- Gives a 1 kg indoor robot car its grip. The car steers by dragging its tyres sideways.
- Datum: the axle and the tyre's middle plane.
- Rim: a seat 49 mm in diameter and 20 mm wide, between flanges of 52 mm diameter. Pupils fit the tyre by hand, without glue.
- The axle must stand 33 mm above the floor.
- On the inner side a frame beam lies 15 mm from the middle plane, with screw heads 2.2 mm high beside the sidewall. Another head, 8 mm across and 3.1 mm high, has its centre 34.7 mm from the axle.
- The deck's underside is 13.5 mm above the axle. Its nearest edge is 31.5 mm ahead of or behind the axle.
- Load: 2.5 N of weight, 1.5 N of push, and 1.5 N sideways in turns.
- Smooth, dry floors. Four a car, so 8,000 a year.

Sideways dragging asks for rubber that grips and wears slowly, and fitting by hand asks for one that stretches. Natural rubber does both.

The outside diameter is 66 mm, from the axle's height. At the deck's underside the tyre then reaches 30.1 mm from the axle, inside the 31.5 mm allowed. The width is 25 mm, which leaves 2.5 mm to the beam, just more than the low screw heads. The narrower shoulder clears the high one.

The beads are 48 mm in bore. Seated, they are stretched by 2% and stay put; to pass the flange they stretch by 8%, which hands can manage because the section is hollow. The wall under the tread's grooves is 1.6 mm, and the beads are 2 mm thick.

The tread is 0.8 mm deep: 24 pitches of chevrons in the middle, with blocks on the rounded shoulders.

A hollow ring with inward beads needs a loose core. The tyre is cured round it in a segmented mould, then stretched off.

CAD program (build123d, mm):

```python
"""Tyre."""

from build123d import *

SIDES = (-1, 1)
TYRE_D, TYRE_W, TYRE_WALL = 66, 25, 1.6
TYRE_STRETCH = 0.5  # by which the beads are smaller than their seat
CROWN_W, SHOULDER_W, SHOULDER_DROP, SHOULDER_R = 12, 23, 1, 2
TREAD_PITCHES, TREAD_DEPTH = 24, 0.8
BLOCK_L, BLOCK_SKEW = 6.2, 3
CHEVRON_ROW, SHOULDER_ROW = (0.8, 5.8), (7.4, 13)
RIM_D = 52
SEAT_D = 49
SEAT_W = 20


def near(vertices, x, y):
    return vertices.sort_by_distance((x, y, 0))[0]


def both_sides(half):
    """A closed section from the corners of its upper half."""
    return [(r, -z) for r, z in half] + half[::-1]


seat, flange, bead, wall = SEAT_D / 2 - TYRE_STRETCH, RIM_D / 2, SEAT_W / 2, TYRE_W / 2
crown, shoulder = TYRE_D / 2, SHOULDER_W / 2
groove = crown - TREAD_DEPTH
roof = groove - TYRE_WALL
with BuildPart(mode=Mode.PRIVATE) as tread:  # one pitch: two chevron blocks and two shoulder blocks
    with BuildSketch(Plane.YZ.offset(flange + 2.5)):
        for side in SIDES:
            for (a, b), skew in ((CHEVRON_ROW, BLOCK_SKEW), (SHOULDER_ROW, 0)):
                outline = [(-BLOCK_L / 2 - skew, side * a), (BLOCK_L / 2 - skew, side * a), (BLOCK_L / 2, side * b), (-BLOCK_L / 2, side * b)]
                Polygon(*outline[::side], align=None)
    extrude(amount=crown)
    with BuildSketch(Plane.XZ) as section:
        Polygon(*both_sides([(flange + 2, wall - 0.3), (crown - SHOULDER_DROP, shoulder), (crown, CROWN_W / 2)]), align=None)
        fillet([near(section.vertices(), crown, side * shoulder) for side in SIDES], SHOULDER_R)
    revolve(axis=Axis.Z, mode=Mode.INTERSECT)
with BuildPart() as tyre:
    with BuildSketch(Plane.XZ):  # the beads lie behind the rim's flanges
        bulge = [(flange + 0.2, wall - 0.9), (flange + 1.5, wall), (groove - 2.4, shoulder + 0.5)]
        Polygon(*both_sides([(seat, bead - 0.5), (seat + 0.5, bead), (flange + 0.1, bead + 0.1), *bulge, (groove - 0.9, shoulder - 1.3), (groove, CROWN_W / 2)]), align=None)
    revolve(axis=Axis.Z)
    with PolarLocations(0, TREAD_PITCHES):
        add(tread.part)
    with BuildSketch(Plane.XZ):  # hollow
        Polygon(*both_sides([(seat, bead - 2), (flange + 1, bead - 2), (flange + 2.2, shoulder - 1.6), (roof - SHOULDER_DROP, shoulder - 1.6), (roof, CROWN_W / 2)]), align=None)
    revolve(axis=Axis.Z, mode=Mode.SUBTRACT)

result = tyre.part
```
